An unused drive opening in a pulley housing needs a plug. Depths are from the housing's side face.
- Opening: 62 mm across down to 2.5, then 55 mm.
- A groove, 56 mm across, runs from 10.45 to 12.6 deep.
- A shaft end, 29 across, turns at 14 deep and must not be touched.
- The plug goes in by thumb and comes out with a flat blade, without damage, when a customer moves the drive.
- It lies flush with the side face.
- It keeps out dust and fingers; there is no pressure.
- 600 a year.

A plug that goes in by thumb and comes out again wants springy tongues, so I choose acetal. It is turned from bar, as 600 a year hardly pays for a mould, and the gaps between the tongues are milled.

The skirt is 54.9 across, 1.2 thick and 10 long. It ends 12.5 below the face, 1.5 short of the shaft. Eight windows leave eight tongues, each about 5 mm wide. Their barbs measure 55.8, so each bends in by 0.4 mm to pass the bore. Strain is 3 x 1.2 x 0.4 / (2 x 8.55²) = 1%, which acetal stands repeatedly.

The barb has a long lead-in and a 45 degree return ramp, so it also slides out. The rim is 60 across in the 62 recess and bevelled behind, which lets a blade in. Push and pull forces are to be tested.

CAD program (CadQuery, mm):

```python
"""Sealing disc. Its outer face lies at z = 0; the barbs on its tongues snap into a groove of the bearing bore."""

import cadquery as cq

LEAD_IN = 0.4
BEARING_D = 55
PILOT_DEPTH = 2.5
DISC_D, DISC_BEVEL = 60, 1  # a blade gets behind the rim to lever it out
DISC_PLAY, DISC_SKIRT, DISC_WALL = 0.1, 10, 1.2
DISC_TONGUES, DISC_WINDOW = 8, 16  # windows leave tongues of the skirt, which a thumb snaps in
BARB_D, BARB = 55.8, (1.3, 0.3, 0.45)  # lengths of lead-in, crest and return ramp


def disc_outline():
    """The sealing disc's outside, from the skirt's end to the rim: diameter, distance from that end."""
    skirt, (lead, crest, ramp) = BEARING_D - DISC_PLAY, BARB
    return [(BEARING_D - LEAD_IN, 0), (BARB_D, lead), (BARB_D, lead + crest), (skirt, lead + crest + ramp), (skirt, DISC_SKIRT),
            (DISC_D - 2 * DISC_BEVEL, DISC_SKIRT), (DISC_D, DISC_SKIRT + DISC_BEVEL), (DISC_D, DISC_SKIRT + PILOT_DEPTH)]


DISC_HOLLOW = BEARING_D - DISC_PLAY - 2 * DISC_WALL

tip = -PILOT_DEPTH - DISC_SKIRT
disc = (
    cq.Workplane("XZ")
    .polyline([(0, 0), (0, -PILOT_DEPTH), (DISC_HOLLOW / 2, -PILOT_DEPTH), (DISC_HOLLOW / 2, tip), *[(d / 2, tip + z) for d, z in disc_outline()]])
    .close()
    .revolve(360, (0, 0, 0), (0, 1, 0))
)
windows = (
    cq.Workplane("XY", origin=(0, 0, -PILOT_DEPTH))
    .polarArray(DISC_D / 2, 0, 360, DISC_TONGUES)
    .rect(DISC_WINDOW, DISC_WINDOW)
    .extrude(-DISC_SKIRT)
)

result = disc.cut(windows)
```
